The base of a desktop coating robot has two openings over its electrics, each 125 mm wide and 478 mm long, and each needs a removable lid. Along both long sides runs a ledge 12 mm wide, 3 mm below the surrounding surface, which can be drilled and tapped; the short ends have no ledge. Under one opening run 230 V mains wires; the frame around it is anodised and earthed. The machine's table travels 31 mm above the lids and overlaps the inner long edge of each by 27 mm. Lacquer mist settles on the lid and is wiped off with solvent, a technician may lean on it with 200 N, and 800 are needed a year.

The lid must lie flush, wipe clean and come off for service. A flat 3 mm sheet fills the step exactly, so it needs no bends. It is laser-cut from aluminium 5052 and anodised, which leaves no paint for solvent to attack.

It measures 124.4 x 477.4 mm, leaving 0.3 mm all round so that it drops in. A gap of 0.3 mm takes no fingertip, so an M4 hole is tapped through over each ledge, 6 mm from the lid's long edge and 30 mm from the middle of its length. With a hole on both sides, one comes over the outer ledge in either opening. Each is closed by a set screw 3 mm long, which the ledge keeps from falling through. Once the lid is unscrewed, an M4 screw 20 mm long takes the place of the outer set screw. It bears on the ledge and raises the outer edge by up to 17 mm, so that fingers can tilt the lid up and draw it out from under the table. Between the ledges it spans 101 mm. If a strip 100 mm long carries the 200 N, the stress is 200 x 101 / 4 / 150 = 34 MPa, which is low for this alloy.

Six M3 countersunk screws hold it, three along each ledge at 215 mm pitch. Their heads sink about 1.7 mm into the sheet, so nothing stands up to catch a cloth.

Anodising insulates, so a lid anodised all over would have no sure path to earth, and a mains wire that came loose beneath could make it live. The countersinks are therefore cut after anodising, and the frame's designer is asked to have the ledges' M3 threads tapped after theirs, so that the screws join bare metal. From the lid to the earth pin of the mains inlet there must then be less than 0.1 ohm.

The model, in CadQuery:

```python
"""Deck panel."""

import cadquery as cq

CLEAR = {3: 3.4, 4: 4.5, 5: 5.5, 6: 6.6}
SUNK_HEAD = {3: (6.72, 1.86, 2)}  # ISO 10642


def both(half, about=0):
    return about - half, about + half


def row(count, pitch):
    return tuple((k - (count - 1) / 2) * pitch for k in range(count))


NOSE_D = 70
BASE_D = 548
FRAME_L = BASE_D - NOSE_D
DECK_T, DECK_GAP, DECK_SCREWS_X, DECK_SCREWS_Y = 3, 0.3, (80, 191), row(3, 215)
DECK_SEAM = 73
LIFT_SIZE, LIFT_INSET, LIFT_Y = 4, 6, 30  # M4 holes for the screw that lifts the lid: from its long edge, and from its middle

DECK_MID = sum(DECK_SCREWS_X) / 2
DECK_HOLES = [(x - DECK_MID, y) for x in DECK_SCREWS_X for y in DECK_SCREWS_Y]
LIFT_HOLES = [(x, LIFT_Y) for x in both(DECK_MID - DECK_SEAM - DECK_GAP - LIFT_INSET)]

head = SUNK_HEAD[3][0]
panel = (
    cq.Workplane("XY")
    .box(2 * (DECK_MID - DECK_SEAM - DECK_GAP), FRAME_L - 2 * DECK_GAP, DECK_T, centered=(True, True, False))
    .faces(">Z")
    .workplane(origin=(0, 0, 0))
    .pushPoints(DECK_HOLES)
    .cskHole(CLEAR[3], head, 90)  # countersunk after anodising: the screws earth the lid
    .faces(">Z")
    .workplane(origin=(0, 0, 0))
    .pushPoints(LIFT_HOLES)
    .hole(LIFT_SIZE)  # drawn at the thread's outside diameter; drilled 3.3 mm and tapped M4
)

result = panel
```
